- Joins a toy robot's ABS chest shell to its pivot and to the link that swings it through 90°, on the left side.
- Datum: x from the robot's middle, y rearward, z up from the floor.
- Pivot axis: y = 8, z = 227. The bearing is a 5.25 mm hole in the torso's wall, x = 31 to 32.8. It is split at y = 8: its rear half is in the hood, which goes on after the bracket.
- Link eye: y = 26.5, z = 228.5, x = 46.3 to 50.3. Its bore is 5.45 mm, with a screw seat at x = 48.7 for a 2.6 mm washer-head screw. It must turn freely.
- Chest: rear edge at y = -2, inner side at x = 42.8. Its roof falls from z = 232 at the edge to about 225 at y = -17.
- A pair of 0.6 mm wires comes from the chest and has to enter the torso on the pivot's axis.
- The shoulder joint lies below: stay above z = 222.
- Load when the toy is shaken by its chest: 50 N on the pivot, 40 N on the link.
- 60,000 a year.

Wires on the pivot's axis mean a hollow pivot. I make it 5 mm across with a bore of about 2.7 mm, which leaves 1.1 mm of wall. The torso's wall begins 0.4 mm from the bracket, so 50 N hardly bends it. A slit leads from the bore to a notch in front, and the wires are laid in sideways, with no threading.

The body is an ABS box, 1.4 mm thick and open toward the torso, from x = 33.2 to 46. It holds both axes in one moulding, so their distance can't drift.

A tongue reaches 14 mm into the chest and bears on its roof and side. That gives about 200 mm² of cement between like plastics, in a joint of 0.04 mm. The roof is curved: a straight top that keeps below it stands 0.1 to 0.3 mm off, too far for a thin solvent cement, and only the side and the rounded corner, about half of that area, would hold. So I draw the slope of the tongue's top slightly into the roof, and the cut against the chest's inside gives it the roof's own curve, 0.04 mm below.

The link's boss is 5.1 mm across and ends at x = 48.9, 0.2 mm past the screw seat. The screw therefore tightens on the boss, and the link stays free.

The model, in build123d:

```python
"""Left bracket. Carries the chest on its pivot, and takes the side link."""

import math
from functools import cache
from build123d import *

def polar(centre, radius, angle):
    return centre[0] + radius * math.cos(math.radians(angle)), centre[1] + radius * math.sin(math.radians(angle))


def bearing_of(start, end):
    return math.degrees(math.atan2(end[1] - start[1], end[0] - start[0]))


def both(half):
    """A symmetric outline from its right half."""
    return [*half, *[(-p[0], *p[1:]) for p in reversed(half) if p[0]]]


def oblong(a0, a1, b0, b1):
    return [(a0, b0), (a1, b0), (a1, b1), (a0, b1)]


CHEST_PIVOT = (8, 227)
LINK_HEAD = (26.5, 228.5)
WALL, RIB, THIN = 1.8, 1.2, 1.4
DRAFT = 1.2
CORE_DRAFT = 0.7
BORE_DRAFT = 0.6
BOND = 0.04  # cement line under a trim
SEAM = 0.6
SEAM_DEPTH = 0.35
PILOT = 2.05
BOSS = 5.4
CHEST_SIDE = 44.6
CHEST = [(-2, both([(CHEST_SIDE, 168), (CHEST_SIDE, 234, 4)])), (-17, both([(CHEST_SIDE, 168), (CHEST_SIDE, 227)])),
         (-42, both([(44, 168), (42, 212)])), ((-52.5, -50.5), both([(40, 168), (34, 207)])), ((-58.5, -55), both([(8, 168), (7, 203)]))]
EYE_BORE = 5.2
EYE_SEAT = 2.4
EYE_X = (25.8, 46.3)
PIVOT_D = 5
BRACKET_X, BRACKET = (33.2, 46), [(-1.8, 222.8), (8, 223), (31.5, 224.8, 4), (31.5, 233.5, 3), (-1.8, 233.8)]
BRACKET_TONGUE = [(-16, 223.1), (1, 223.1), (1, 231.9), (-3, 231.9), (-16, 225.3)]  # cemented to the chest's roof and side; its slope runs into the roof, and is cut to the roof's curve
TONGUE_CORE, TONGUE_SIDE = [(-11.5, 224.6), (2, 224.6), (2, 230.2), (-2, 230.2), (-11.5, 225.7)], 2.4
LAMP_WAY, LAMP_SLIT = (-8, 225.6), 1.4  # a lamp's lead rises through a notch to here, and lies in a slit to the pivot's bore


def spot(axis, a, b, h):
    """The point at (a, b) on the level h of an axis."""
    return Vector(*{"x": (h, a, b), "y": (a, h, b), "z": (a, b, h)}[axis])


def normals(points):
    """The inward normal of each side of an outline."""
    sides = list(zip(points, points[1:] + points[:1]))
    turn = math.copysign(1, sum(p[0] * q[1] - q[0] * p[1] for p, q in sides))
    return [Vector(p[1] - q[1], q[0] - p[0]).normalized() * turn for p, q in sides]


def inset(points, by):
    """An outline moved inward: by one distance, or at each corner by one for the side before and one for the side after."""
    ways, out = normals(points), []
    for k, p in enumerate(points):
        before, after = by[k] if isinstance(by, list) else (by, by)
        mean, half = (ways[k - 1] + ways[k]) / 2, (ways[k - 1] - ways[k]) / 2
        move = mean * ((before + after) / 2 / mean.dot(mean)) + half * ((before - after) / 2 / max(half.dot(half), 0.03))
        out.append((p[0] + move.X, p[1] + move.Y, *p[2:]))
    return out


def runs(lengths, rounds):
    """The straights and roundings along a chain of sides, each as its control places (number of the side plus a share of it)."""
    cuts = []
    for k, length in enumerate(lengths):
        a, b = rounds[k] / length, rounds[k + 1] / length
        cuts.append((k + a / (a + b),) * 2 if a + b > 0.9 else (k + a, k + 1 - b))
    after = [c[0] for c in cuts[1:]] + [cuts[0][0] + len(cuts)]
    return [run for k, (a, b) in enumerate(cuts) for run in [(a, b)] * (b > a) + [(b, k + 1, after[k])] * bool(rounds[k + 1])]


def lofted(axis, layers, corner=0.0, blend=0.0, edge=0.0, wall=0.0, draft=DRAFT):
    """A drafted solid through contour layers (level, outline), from its rim to its crown. A level may be two, at the outline's foot and top.
    corner rounds the outlines (a point's third number overrides it), blend the creases between layers, edge the crown.
    With wall: the room inside, open past the rim; a negative wall gives the solid grown by so much."""
    outlines = [[p[:2] for p in points] for _, points in layers]
    count, last = len(outlines[0]), len(layers) - 1
    planes = []
    for (level, _), points in zip(layers, outlines):
        (h0, h1), low, high = level if isinstance(level, tuple) else (level, level), min(p[1] for p in points), max(p[1] for p in points)
        planes.append([h0 - low * (h1 - h0) / (high - low), (h1 - h0) / (high - low)])
    height = lambda k, p: planes[k][0] + planes[k][1] * p[1]
    up = math.copysign(1, height(last, outlines[last][0]) - height(0, outlines[0][0]))
    rise = lambda k, i: max(up * (height(k + 1, outlines[k + 1][i]) - height(k, outlines[k][i])), 0.05)

    def leans(k, ways):
        steps = [Vector(*q) - Vector(*p) for p, q in zip(outlines[k], outlines[k + 1])]
        return [[way.dot(step) / rise(k, i) for way in (ways[i - 1], ways[i])] for i, step in enumerate(steps)]

    def give_draft():
        for k in range(last):
            for j in (k, k + 1, k, k + 1):
                short = [[max(math.tan(math.radians(draft)) - s, 0) * rise(k, i) for s in two] for i, two in enumerate(leans(k, normals(outlines[j])))]
                outlines[k + 1] = inset(outlines[k + 1], short)

    give_draft()
    corners = [p[2] if len(p) > 2 else corner for p in layers[0][1]]
    blends = [0, *(blend if isinstance(blend, list) else [blend] * (last - 1)), 0]
    sides = [sum(math.dist(o[i], o[(i + 1) % count]) for o in outlines) / len(outlines) for i in range(count)]
    spans = [sum(math.hypot(math.dist(outlines[k][i], outlines[k + 1][i]), rise(k, i)) for i in range(count)) / count for k in range(last)]
    if wall:
        slopes = [[leans(j, normals(outlines[k])) for j in {max(k - 1, 0), min(k, last - 1)}] for k in range(last + 1)]
        drops = [1.0] * (last + 1)
        for k in range(last - 1, 0, -1):
            mitre = max((a + b) / (math.hypot(1, a) + math.hypot(1, b)) for lo, hi in zip(*slopes[k]) for a, b in zip(lo, hi))
            drops[k] = max(mitre, drops[k + 1] - 0.2 * min(rise(k, i) for i in range(count)))
        for k in range(last + 1):
            drop = wall * drops[k] if k else max(wall, 0) * 0.3 + 0.5
            pick = max if wall > 0 else min
            outlines[k] = inset(outlines[k], [[pick(wall * math.hypot(1, s[i][j]) - drop * s[i][j] for s in slopes[k]) for j in (0, 1)] for i in range(count)])
            planes[k][0] -= up * drop
        give_draft()
    if wall >= RIB:
        corners, blends, edge = [r * (r > 2) for r in corners], [r * (r > 2) for r in blends], max(edge - wall, 0) * (edge > 2)
    if edge:
        outlines, planes, spans, blends = outlines + [inset(outlines[-1], edge)], planes + planes[-1:], spans + [edge], blends[:-1] + [edge, 0]
    grid = [[spot(axis, *p, height(k, p)) for p in points] for k, points in enumerate(outlines)]

    def at(v, u):
        k, i = min(int(v), len(grid) - 2), int(u)
        lower, upper = (row[i % count] + (row[(i + 1) % count] - row[i % count]) * (u - i) for row in grid[k:k + 2])
        return lower + (upper - lower) * (v - k)

    around, faces = runs(sides, corners + corners[:1]), []
    for vs in runs(spans, blends):
        for us in around:
            net = [[at(v, u) for u in us] for v in vs]
            a, b, c, d = net[0][0], net[0][-1], net[-1][-1], net[-1][0]
            flat = len(vs) == len(us) == 2 and abs((c - a).cross(d - b).normalized().dot(b - a)) < 1e-8
            faces.append(Face(Wire.make_polygon([a, b, c, d])) if flat else Face.make_bezier_surface(net))
    for v in (0, len(grid) - 1):
        faces.append(Face(Wire([(Edge.make_line if len(us) == 2 else Edge.make_bezier)(*(at(v, u) for u in us)) for us in around])))
    return Solid(Shell(faces)).fix()


def prism(axis, points, root, tip, corner=0.0, edge=0.0, draft=DRAFT):
    """An outline drawn from root to tip, narrowing by the draft."""
    return lofted(axis, [(root, points), (tip, points)], corner, 0, edge, 0, draft)


def widening(axis, points, tip, root, corner=0.0, draft=CORE_DRAFT):
    """A rib or window that has its outline at tip and widens toward root."""
    return lofted(axis, [(root, inset(points, -abs(root - tip) * math.tan(math.radians(draft)))), (tip, points)], corner, draft=0)


def turned(axis, centre, profile):
    """A solid of revolution from (diameter, level) points; it is closed on its axis unless the last point is the first."""
    rim = [spot(axis, *polar(centre, d / 2, 37), h) for d, h in profile]
    ends = [spot(axis, *centre, h) for d, h in (profile[-1], profile[0]) if d]
    outline = rim[:-1] if profile[0] == profile[-1] else rim + ends
    return Solid.revolve(Face(Wire.make_polygon(outline)), 360, Axis(spot(axis, *centre, 0), spot(axis, 0, 0, 1)))


def drafted(d, length, draft=CORE_DRAFT):
    return d + 2 * abs(length) * math.tan(math.radians(draft))


def post(axis, centre, d, tip, root):
    """A boss or core pin of diameter d at its tip, with draft."""
    return turned(axis, centre, [(d, tip), (drafted(d, root - tip), root)])


def pilot(axis, centre, tip, depth, d=PILOT):
    """A cored hole with a lead-in at tip; depth has its direction."""
    way = math.copysign(1, depth)
    return turned(axis, centre, [(d + 0.9, tip - way * 0.2), (d, tip + way * 0.25), (drafted(d, depth, -BORE_DRAFT), tip + depth)])


def ring_seam(axis, centre, d, face, inward):
    """A shallow round groove in a face."""
    out, floor = face - inward * 0.1, face + inward * SEAM_DEPTH
    return turned(axis, centre, [(d + 2 * SEAM, out), (d + SEAM, floor), (d - SEAM, floor), (d - 2 * SEAM, out), (d + 2 * SEAM, out)])


def slot(axis, a, b, width, root, tip, draft=DRAFT):
    """A bar with round ends at a and b, narrowing from root to tip."""
    return bar(axis, [(a, width), (b, width)], root, tip, draft)


def bar(axis, rounds, root, tip, draft=DRAFT):
    """The drafted convex outline round circles (centre, diameter), listed anticlockwise."""
    def outline(level):
        less, edges = abs(level - root) * math.tan(math.radians(draft)), []
        ways = [bearing_of(p, q) - math.degrees(math.acos((d - e) / 2 / math.dist(p, q))) for (p, d), (q, e) in zip(rounds, rounds[1:] + rounds[:1])]
        for k, (centre, d) in enumerate(rounds):
            on = lambda angle, c=centre, d=d: spot(axis, *polar(c, d / 2 - less, angle), level)
            sweep = (ways[k] - ways[k - 1]) % 360
            edges += [Edge.make_three_point_arc(on(ways[k - 1]), on(ways[k] - sweep / 2), on(ways[k])), Edge.make_line(on(ways[k]), on(ways[k], *rounds[(k + 1) % len(rounds)]))]
        return Wire(edges)

    return Solid.make_loft([outline(root), outline(tip)], ruled=True)


@cache
def chest_skin(wall=0.0):
    return lofted("y", CHEST, 1, [12, 9, 2.5], 0, wall)


inner, outer = BRACKET_X
side, (y, z) = CHEST_SIDE - WALL, LAMP_WAY
body = lambda wall=0.0: lofted("x", [(inner, BRACKET), (outer, BRACKET)], 0.8, 0, 0.6, wall)
with BuildPart() as bracket:
    add([body(), prism("x", BRACKET_TONGUE, inner, side, draft=BORE_DRAFT)])
    with BuildPart(mode=Mode.SUBTRACT):
        add([body(THIN), prism("x", TONGUE_CORE, inner - 1, side - TONGUE_SIDE, 0.3, draft=CORE_DRAFT)])
        add([post("x", CHEST_PIVOT, PIVOT_D + 1.6, inner - 2, outer), post("x", LINK_HEAD, BOSS, outer - 7, outer)], mode=Mode.SUBTRACT)
    add(chest_skin() - chest_skin(WALL + BOND), mode=Mode.SUBTRACT)
    add([turned("x", CHEST_PIVOT, [(PIVOT_D - 0.7, 29.5), (PIVOT_D - 0.08, 29.8), (PIVOT_D, inner + 1)]), post("x", LINK_HEAD, EYE_BORE - 0.08, EYE_X[1] + EYE_SEAT + 0.2, outer - 1)])
    add([pilot("x", LINK_HEAD, EYE_X[1] + EYE_SEAT + 0.2, -10.5), post("x", CHEST_PIVOT, 2.4, outer - WALL, 29), slot("x", LAMP_WAY, CHEST_PIVOT, LAMP_SLIT + 0.2, 29, inner + 3.5, CORE_DRAFT)], mode=Mode.SUBTRACT)
    add(widening("x", oblong(y - LAMP_SLIT - 1, y + 0.4, 222, z - 0.6), inner + 3.5, inner - 1), mode=Mode.SUBTRACT)
    add(ring_seam("x", CHEST_PIVOT, 6, outer, -1), mode=Mode.SUBTRACT)

result = bracket.part
```
